A bench-top robot arm stands on this plate, which adapts its foot to the bench; 1,500 are needed a year. Measured from the plate's centre, the foot has four M12 screws at ±82, ±82 mm that reach 17 mm below it, and two 6 mm dowels at (88, 50) and (−88, −50) that reach 8 mm below it. The foot is about 210 mm across the middle of its sides, with cut-back corners. The bench has four M8 threads at ±112, ±112 mm. The arm can tilt the plate with 800 N m and twist it with 333 N m, indoors and dry.

The two bolt patterns can't share holes, so the plate must be thick enough to hold threads for one and stiff enough to carry load across to the other. I mill it from 20 mm 6061-T6 plate. The M12 threads run right through, and the screws engage 17 mm, 1.4 diameters, which suits aluminium.

A side of 260 mm leaves 13.5 mm outside the M8 holes. Tilting about one edge, the far pair of M8 screws pulls 800 N m / 242 mm / 2 = 1.65 kN each. Over the 42 mm to the nearest M12 that is 70 N m, or about 8.5 MPa across the corner, less the M12 hole.

The M8 holes are 9 mm with a 1 mm chamfer, and lie outside the foot's corners, so a key reaches them with the arm in place. The dowel holes are reamed 9 mm deep. The top and bottom edges are broken by 0.5 mm for handling.

The model, in CadQuery:

```python
"""Mounting plate. z = 0 is its underside, and the foot stands on z = 20."""

import cadquery as cq

PLATE, PLATE_T = 260, 20
CLEAR = {2.5: 2.9, 3: 3.4, 4: 4.5, 5: 5.5, 6: 6.6, 8: 9, 12: 13.5}


def four(u, v):
    return [(a * u, b * v) for a, b in ((1, 1), (-1, 1), (-1, -1), (1, -1))]


FOOT_BOLTS = four(82, 82)
FOOT_PINS = [(88, 50), (-88, -50)]
PLATE_HOLES, PLATE_R, EDGE_BREAK = four(112, 112), 1.5, 0.5
SINK = 1  # chamfer of the mouth
PIN_R, PIN_DEPTH = 3, 9

pin_hole = (
    cq.Workplane("XZ")
    .polyline([(0, 0), (0, -PIN_DEPTH - 0.36 * PIN_R), (PIN_R, -PIN_DEPTH), (PIN_R, 0)])
    .close()
    .revolve(360, (0, 0), (0, 1))
    .val()
)

plate = (
    cq.Workplane("XY")
    .box(PLATE, PLATE, PLATE_T, centered=(True, True, False))
    .edges("|Z")
    .fillet(PLATE_R)
    .faces("<Z or >Z")
    .edges()
    .chamfer(EDGE_BREAK)
    .faces(">Z")
    .workplane(origin=(0, 0, PLATE_T))
    .pushPoints(FOOT_BOLTS)
    .hole(12)
    .pushPoints(PLATE_HOLES)
    .cskHole(CLEAR[8], CLEAR[8] + 2 * SINK, 90)
    .pushPoints(FOOT_PINS)
    .eachpoint(lambda loc: pin_hole.moved(loc), combine="cut")
)

result = plate
```
